When the hood of a film sealer closes, a bolt on it presses a microswitch that turns on the hot sealing wire; this part fixes the switch to the deck and keeps fingers off its plunger. On the switch's axis, with heights from the top of the 1.5 mm deck, an M12 x 1 neck comes up through a 12.5 mm hole to 13.5 mm and a 7 mm plunger ends at 22 mm. The M6 bolt comes down to 21.2 mm, swinging about a hinge that lies 63 mm to the rear and 30 mm up, and its lock nut then stands at 37.8 mm; 300 machines a year need one each.

One piece serves as both nut and guard, so the guard can't be left off when the switch is fitted. It is turned from 18 mm hexagon bar in free-cutting steel and zinc plated; the hexagon takes a spanner over its whole height.

The top is at 28 mm, 6 mm above the plunger, and the mouth is 8 mm wide. ISO 13857 asks for 5 mm behind a round opening of up to 8 mm, so the bore mustn't come out any wider. Behind one of 9 mm it asks for 20 mm: with the top only 3 mm above the plunger such a mouth would be 17 mm short, and a finger could fire the wire with the hood open; with the full 20 mm the top would be at 42 mm, and the lock nut would strike it. The 6 mm is still to be checked with small hands. The bolt has 1 mm of room all round, and its arc shifts it about 0.6 mm on the way in, so it must be set central in the bore with the hood shut. 9.8 mm then remain below the lock nut.

The M12 hole is 17 mm deep against a neck of 13.5 mm, so the lower face clamps the deck before the neck reaches the end of the thread.

CAD program (build123d, mm):

```python
"""Switch shroud. The microswitch's nut. It stands 6 mm above the plunger, to keep fingertips off."""

import math
from build123d import *

X, Y, Z = Vector(1, 0, 0), Vector(0, 1, 0), Vector(0, 0, 1)
FLATS = {4: 7, 5: 8, 6: 10, 8: 13, 10: 16, 12: 18, 14: 21, 16: 24, 24: 36}
SWITCH_THREAD = 12
SHROUD_H = 28
SHROUD_SOCKET = 17
SHROUD_BORE = 8  # at most: behind a wider mouth ISO 13857 asks for 20 to the plunger, not 5


def outline(*corners):
    """A closed outline through corners (u, v), or (u, v, radius) where it is rounded."""
    points = [Vector(*corner[:2]) for corner in corners]
    edges, ends = [], []
    for k, corner in enumerate(corners):
        here, radius = points[k], sum(corner[2:])
        back, on = (points[k - 1] - here).normalized(), (points[(k + 1) % len(points)] - here).normalized()
        half = math.radians(back.get_angle(on)) / 2
        ends.append([here + way * radius / math.tan(half) for way in (back, on)])
        if radius:
            crown = here + (back + on).normalized() * radius * (1 / math.sin(half) - 1)
            edges.append(Edge.make_three_point_arc(ends[k][0], crown, ends[k][1]))
    edges += [Edge.make_line(a[1], b[0]) for a, b in zip(ends, ends[1:] + ends[:1]) if (b[0] - a[1]).length > 1e-6]
    face = Face(Wire(edges))
    return face if face.normal_at().Z > 0 else -face


def polar(radius, degrees):
    return radius * math.cos(math.radians(degrees)), radius * math.sin(math.radians(degrees))


def hexagon(flats):
    return outline(*[polar(flats / math.sqrt(3), 60 * k) for k in range(6)])


def prism(sketch, axis, start, end, mode=Mode.ADD):
    plane = Plane.YZ if axis == X else Plane.XZ if axis == Y else Plane.XY
    low, high = sorted((start, end))
    add(extrude(Pos(axis * low) * plane.location * sketch, high - low, dir=axis, mode=Mode.PRIVATE), mode=mode)


def rounds(d, axis, start, end, centres=((0, 0),), mode=Mode.ADD):
    with BuildSketch() as circles:
        with Locations(*centres):
            Circle(d / 2)
    prism(circles.sketch, axis, start, end, mode)


def holes(d, axis, start, end, centres=((0, 0),)):
    rounds(d, axis, start, end, centres, Mode.SUBTRACT)


def revolved(*corners, mode=Mode.ADD):
    """A half section of corners (radius, z), turned about Z."""
    add(revolve(Plane.XZ * outline(*corners), Axis.Z, mode=Mode.PRIVATE), mode=mode)


def tapped_end(d, face, floor):
    """A blind tapped hole along Z with a countersunk mouth."""
    way = math.copysign(0.3, floor - face)
    revolved((0, face), (d / 2 + 0.3, face), (d / 2, face + way), (d / 2, floor), (0, floor), mode=Mode.SUBTRACT)


with BuildPart() as p:
    prism(hexagon(FLATS[SWITCH_THREAD]), Z, 0, SHROUD_H)
    tapped_end(SWITCH_THREAD, 0, SHROUD_SOCKET)
    holes(SHROUD_BORE, Z, 0, SHROUD_H)

result = p.part
```
